Fourteen cables and hoses rise through the middle of a robot's turning base. Something fixed has to keep them off the spinning input shaft and hold the grease in.

Heights are from the top face of the base's boss. The boss has an 80 mm bore, 46 mm deep, open below. The reducer's input (bore 84 mm) and a gear (bore 82 mm) turn round the pipe at up to 1,000 rpm, between 65 and 153 mm. Above them the turret carries a lip seal for an 80 mm shaft, at 157 to 167 mm; the turret turns at 175°/s. Its deck ends at 174 mm.

Each end takes a bought nylon bush made for a 70 mm bore, 12 mm deep, with a 78 mm rim. The part goes in from below and may not work loose either way. One per robot, 1,500 a year.

The bushes want a 70 mm bore and the seal an 80 mm shaft, which leaves a 5 mm wall. I turn the pipe from C45 tube, so that the seal's track can be hardened and ground.

It is 222 mm long and ends 172 mm above the boss, 5 mm past the seal. The lower part, 80.06 mm, is a press fit in the boss. Above it the pipe drops to 79.96 mm, so it slides up through the bore until the tight part enters, and clears the gear by 1 mm all round.

The press fit alone might creep. An 84 mm flange, 4 mm thick, stops the pipe from below, and a groove just above the boss takes a standard 80 mm circlip, so it is held both ways. A 0.5 mm chamfer on the top edge would be too little to enter the seal's lip: it leaves a 79 mm edge, and the lip, which faces down toward the grease, can catch on it and tear. So the top has a smooth taper instead, 4.8 mm long at 25° to the axis, down to 75.5 mm; that still ends just clear of the seal. The top bush has a wider rim, so it goes in only once the pipe is through the seal.

CAD program (CadQuery, mm):

```python
"""Cable pipe. Its z counts from the underside of the base's feet; the boss's top face, from which the brief counts, lies at z = 186."""

import cadquery as cq

LEAD_IN = 0.5  # chamfer on bores, spigots and shaft ends
SLIP = 0.04  # comes off a spigot that slides into its bore
CIRCLIPS = {15: (14.3, 1, 3.6), 35: (33, 1.5, 5.6), 50: (47, 2, 6.9), 80: (76.5, 2.5, 8.6)}  # DIN 471: groove, thickness, lug
J1_SEAT = 186
J1_UNDER = 140
PIPE_D = 80
PIPE_TAPER = (4.8, 75.5)  # length and end diameter of the smooth taper that opens the seal's lip
START, END = J1_UNDER - 4, 358
COLLAR_D = 84
BORE_D = 70

# (diameter, z): up the outside, then down the bore
profile = [
    (COLLAR_D - 2 * LEAD_IN, START),
    (COLLAR_D, START + LEAD_IN),
    (COLLAR_D, J1_UNDER - LEAD_IN),
    (COLLAR_D - 2 * LEAD_IN, J1_UNDER),
    (PIPE_D + 0.06, J1_UNDER),
    (PIPE_D + 0.06, J1_SEAT + 8),
    (PIPE_D - SLIP, J1_SEAT + 8),
    (PIPE_D - SLIP, END - PIPE_TAPER[0]),
    (PIPE_TAPER[1], END),
    (BORE_D + 2 * LEAD_IN, END),
    (BORE_D, END - LEAD_IN),
    (BORE_D, START + LEAD_IN),
    (BORE_D + 2 * LEAD_IN, START),
]

pipe = (
    cq.Workplane("XZ")
    .polyline([(d / 2, z) for d, z in profile])
    .close()
    .revolve(360, (0, 0), (0, 1))
)

# circlip groove
groove = (
    cq.Workplane("XY", origin=(0, 0, J1_SEAT))
    .circle(CIRCLIPS[PIPE_D][0] / 2 + 15)
    .circle(CIRCLIPS[PIPE_D][0] / 2)
    .extrude(2.65)
)

result = pipe.cut(groove)
```
